Two wheel arms, one on each side of a robot, swing by ±4° on a common shaft. From the robot's centreline, steel cheeks 4 mm thick have their inner faces at 98 mm and carry the shaft in reamed 12 mm holes. Each arm runs on polymer bushes of 12 mm bore, between 102.1 and 132.9 mm out, and must stay on the shaft without being pinched. The shaft has to go in from one side after the chassis is welded. In the worst jolt, running straight, 700 N pushes up at a tyre's centre, 170 mm out, and 1,050 N at a castor, 117.5 mm out; the arm passes both on as bending. The movement is slow and the place dusty, with no chance to grease. Make 25 a year.

Bending at a cheek's outer face decides the size: 700 N × 68 mm + 1,050 N × 15.5 mm = 63.9 N m. On an 11.95 mm shaft that is about 381 MPa. Cold-drawn C45 yields near 500 MPa, so it holds with a margin; a 10 mm shaft would see about 650 MPa and bend for good.

The shaft is one plain diameter over its 276 mm, so it slides in from either side through both cheeks. The 0.05 mm under 12 mm is the clearance for that. I start from bright bar, face and groove the ends in the lathe, then grind the surface, because the dry polymer bushes wear less on a smooth shaft. Blackening protects it with no build-up to upset the fit.

A groove at each end, 9 mm in diameter and 1.15 mm wide, takes a snap-on clip. It begins 133.2 mm out, which leaves each arm about 0.4 mm of play between cheek and clip. The grooves lie outside the bushes, where the shaft carries no bending. Chamfers of 1 mm ease it through the bushes.

The part in CadQuery (millimetres):

```python
"""Pivot shaft."""

import cadquery as cq

PIVOT_D = 12
ROCKER_X = 105
ROCKER_T = 25
BUSH_FLANGE = 2.9
SHAFT_D, SHAFT_END, SHAFT_GROOVE = PIVOT_D - 0.05, 138, (9, 1.15)
CLIP_X = ROCKER_X + ROCKER_T + BUSH_FLANGE + 0.3


def turned(*profile):
    """A solid of revolution about z through (radius, z)."""
    return cq.Workplane("XZ").polyline(profile).close().revolve(360, (0, 0), (0, 1))


r, root, width = SHAFT_D / 2, SHAFT_GROOVE[0] / 2, SHAFT_GROOVE[1]
half = turned(
    (0, 0),
    (r, 0),
    (r, CLIP_X),
    (root, CLIP_X),
    (root, CLIP_X + width),
    (r, CLIP_X + width),
    (r, SHAFT_END - 1),
    (r - 1, SHAFT_END),
    (0, SHAFT_END),
)

result = half.mirror("XY", union=True).clean()
```
